- Joins the rigid front of a drone's pod to the thin skins behind it.
- Datum: x from the middle, y aft, z up; mm. The joint lies at y −80, where the pod is 176 wide and reaches from z −96 to 105.
- In front: a flat flange, 6.2 deep from the pod's outline, with two pegs pointing aft at x 0, z −92.3 and 101.3. They are 2.6 in diameter and 2 long.
- Behind: an upper and a lower skin, each 0.4 thick, which meet at z 0 and need support from inside.
- The battery on its tray passes through: 62 wide, from z −27 to 21. On its way out it is lifted by 45 while still in the joint, so it needs room up to z 66.
- Load: battery and tray, 0.42 kg, centred 82 ahead of the joint. At 3 g that bends the joint with 1.0 N m.
- −10 to 35 °C, damp. 200 a year.

A bending moment of 1.0 N m round a hoop of about 94 mm radius makes only 1,000 / (π × 94²) = 0.04 N per millimetre of edge. Strength is no problem. The ring's work is to hold two floppy skins round and give glue a face in both directions.

So its section is an angle. A flat web, 0.75 mm thick, lies against the front flange and reaches as far inward. A hoop of the same thickness runs 6 mm aft under the skins. It follows the pod's taper 0.6 mm below the outline, which leaves room for the 0.4 mm sheet and the glue.

The lower peg enters a 2.9 mm hole. The upper one enters a slot, so that only one of them locates. The middle stays open for the battery.

I print it in PA12 powder, lying flat. A hoop this thin and wide would need a large mould for very little material.

The model, in CadQuery:

```python
"""Pod ring."""

import math
import cadquery as cq

SHEET = 0.4  # the pod's back, belly and hatch are longer than the printer's chamber, and are vacuum-formed in ASA
FLANGE = 0.75  # end ribs and joint flanges
GLUE = 0.1  # bond line
PLAY = 0.3  # a printed bore is so much wider than its rod
NOSE, TAIL = -280, 437
POD_ROWS = [
    (NOSE, 0, 8, 8, 8, 2), (-260, 42, 52, -32, 8, 2), (-190, 72, 90, -68, 7, 2), (-80, 88, 105, -96, 0, 2), (60, 89, 105, -108, 0, 2),
    (200, 79, 87, -94, 0, 2.1), (290, 67, 63, -54, 0, 2.6), (350, 64, 48, -30, 0, 3), (400, 65, 38, -16, 0, 3), (421, 63, 31, -12, 0, 2.9), (TAIL, 54, 22, -9, 0, 2.8),
]
POD_SEAMS = (-190, -80)
WEB = 1.2  # the cutters for the pegs' hole and slot reach so far to each side of the joint
PEG_D = 2.6
LAP = 6
FRAME_DEPTH = 5.6
RING_FLANGE = 6.2
PEG_IN = 3.7


def smooth(knots, rows, at):
    """The sizes at that place, on cubic curves through the rows."""
    k = min(max(sum(knot <= at for knot in knots), 1), len(knots) - 1) - 1
    t, h = (at - knots[k]) / (knots[k + 1] - knots[k]), knots[k + 1] - knots[k]

    def slope(column, i):
        spans = [(knots[j + 1] - knots[j], column[j + 1] - column[j]) for j in (i - 1, i) if 0 <= j < len(knots) - 1]
        return sum(rise / run**2 for run, rise in spans) / sum(1 / run for run, _ in spans)

    return [(c[k] * (1 + 2 * t) + slope(c, k) * t * h) * (1 - t) ** 2 + (c[k + 1] * (3 - 2 * t) + slope(c, k + 1) * (t - 1) * h) * t * t for c in zip(*rows)]


def pod_row(y):
    """The pod's sizes at y, which close round at the nose."""
    along = lambda v: math.sqrt(max(v - NOSE, 0))
    return smooth([along(r[0]) for r in POD_ROWS], [r[1:] for r in POD_ROWS], along(y))


def pod_point(y, angle, inset=0):
    """On the section at y, at that angle from the belly, and inset under the skin."""

    def on_skin(y, angle):
        half, back, belly, mid, full = pod_row(y)
        across, up = math.sin(math.radians(angle)), -math.cos(math.radians(angle))
        high, power = (back - mid, full) if up > 0 else (mid - belly, 2)
        size = (abs(across) ** power + abs(up) ** power) ** (-1 / power)
        return cq.Vector(half * across * size, y, mid + high * up * size)

    point = on_skin(y, angle)
    around, along = on_skin(y, angle + 0.1) - on_skin(y, angle - 0.1), (on_skin(y + 1e-3, angle) - point) * 1e3
    return point - along.cross(around).normalized() * inset


def pod_ring(y, inset):
    """The flat section at y of what lies inset under the skin."""
    points = []
    for angle in range(0, 360, 20):
        station = y
        for _ in range(6):
            point = pod_point(station, angle, inset)
            station = max(station + y - point.y, NOSE + 0.02)
        points.append(cq.Vector(point.x, y, point.z))
    return cq.Wire.assembleEdges([cq.Edge.makeSpline(points, periodic=True, parameters=list(range(19)))])


def ring_pegs(y):
    """At the belly and at the crown."""
    _, back, belly, _, _ = pod_row(y)
    return belly + PEG_IN, back - PEG_IN


def ring_holes(y):
    """The lower peg locates; the upper one lies in a slot that is open inward."""
    low, high = ring_pegs(y)
    r = (PEG_D + PLAY) / 2
    bottom, top = high - FRAME_DEPTH, high + r + 2 * PLAY
    return (
        cq.Workplane("XZ", origin=(0, y, 0))
        .moveTo(0, low)
        .circle(r)
        .moveTo(0, (bottom + top) / 2)
        .rect(2 * r, top - bottom)
        .extrude(WEB, both=True)
    )


def ring_opening(y, depth=FRAME_DEPTH):
    section = pod_ring(y, depth).moved(cq.Location(cq.Vector(0, -LAP, 0)))
    return cq.Solid.extrudeLinear(section, [], cq.Vector(0, 2 * LAP, 0))


def make_pod_ring():
    """Joins the pod front's flange to the back and belly, which are glued over its hoop"""
    y, seat = POD_SEAMS[1], SHEET + 2 * GLUE
    hoop = cq.Solid.makeLoft([pod_ring(at, seat) for at in (y, y + LAP)])
    inside = cq.Solid.makeLoft([pod_ring(at, seat + FLANGE) for at in (y + FLANGE, y + LAP)])
    return (
        cq.Workplane(obj=hoop)
        .cut(cq.Workplane(obj=inside))
        .cut(cq.Workplane(obj=ring_opening(y, RING_FLANGE)))
        .cut(ring_holes(y))
    )


result = make_pod_ring()
```
